Screwed into the side of a pump body, this piece holds the plunger's guide bush down, guides the plunger itself and ends its stroke both ways. Heights are from the flat on the body. The hole is threaded M14 x 1 to 9.5 mm deep. The bush's upper face, with a 10 mm bore, lies 7.5 mm deep and pushes up with 3.2 kN at full pressure. The plunger is 7.96 mm in diameter and moves 12.5 mm; its head must land at 8 mm above the flat. A collar on it, 9.8 mm across and open on one side, must be stopped at 4.5 mm above the flat with up to 5 kN, and must not slip off the plunger on the way. A post stands 14 mm from the axis. Yearly number: 4,000.

One screw does all four jobs if its length is right. It is 15.5 mm long, so it stands on the bush at 7.5 mm depth and its top is the plunger's stop at 8 mm. The hexagon stays 4 mm clear of the flat; if it landed there, it might not clamp the bush.

Inside, a 10 mm bore runs up 12 mm and leaves a lip 3.5 mm thick. The lip is reamed to 8 mm to guide the plunger, and its underside stops the collar at 4.5 mm. The bore has only 0.1 mm round the collar, so the collar can't slide off sideways.

About 7.5 mm of thread engages. It holds both the bush's 3.2 kN and the collar's 5 kN; if they came at once, 8.2 kN would give 50 MPa in shear. The thinnest wall, at the thread's relief, is 1.35 mm; the collar's 5 kN on 48 mm² is 104 MPa. The gland is turned from 15.9 mm hexagon bar of 42CrMo4.

CAD program (FreeCAD, mm):

```python
"""Gland. z = 0 is its lower end, on the bush, 7.5 mm below the body's flat; FLAT and GLAND_TOP are heights from the tool's axis."""

import FreeCAD as App
import Part
from FreeCAD import Vector
import math

FLAT = 24.5
GLAND_THREAD = 14
PUMP = [(GLAND_THREAD, 9.5), (13, 13.5), (11, 17.6), (9, 35)]
GLAND_TOP = 32.5
GLAND_HEX = 15.875
GLAND_HEX_T = 4
PUMP_D = 8
BUSH_T = 6
GLAND_LIP = 3.5
GLAND_ROOM = 10
GLAND_L = GLAND_TOP - FLAT + PUMP[1][1] - BUSH_T
GLAND = [(12.7, 0), (GLAND_THREAD, 0.65), (GLAND_THREAD, GLAND_L - GLAND_HEX_T)]
GLAND_RELIEF = (12.7, GLAND_L - GLAND_HEX_T - 2, 2)


def spun(points):
    """The solid that an outline sweeps about z."""
    half = [(0, points[0][1]), *[(d / 2, z) for d, z in points], (0, points[-1][1])]
    outline = Part.makePolygon([Vector(x, 0, z) for x, z in half + half[:1]])
    return Part.Face(outline).revolve(Vector(0, 0, 0), Vector(0, 0, 1), 360)


def groove(d, z, width):
    base = Vector(0, 0, z)
    return Part.makeCylinder(d / 2 + 6, width, base).cut(Part.makeCylinder(d / 2, width, base))


def hexagon(flats, z, height):
    corners = flats / math.cos(math.radians(30))
    points = [
        Vector(corners / 2 * math.cos(math.radians(60 * i)), corners / 2 * math.sin(math.radians(60 * i)), z)
        for i in range(6)
    ]
    return Part.Face(Part.makePolygon(points + points[:1])).extrude(Vector(0, 0, height))


def crown(flats, z, height):
    """The turned outline of a hexagon head with a 30 degree chamfer."""
    return [
        (1.2 * flats, z),
        (1.2 * flats, z + height - 0.12 * flats * math.tan(math.radians(30))),
        (0.96 * flats, z + height),
    ]


result = (
    spun(GLAND + crown(GLAND_HEX, GLAND_L - GLAND_HEX_T, GLAND_HEX_T))
    .cut(groove(*GLAND_RELIEF))
    .common(hexagon(GLAND_HEX, 0, GLAND_L))
    .cut(Part.makeCylinder(PUMP_D / 2, GLAND_L))
    .cut(Part.makeCylinder(GLAND_ROOM / 2, GLAND_L - GLAND_LIP))
    .removeSplitter()
)
Part.show(result)
```
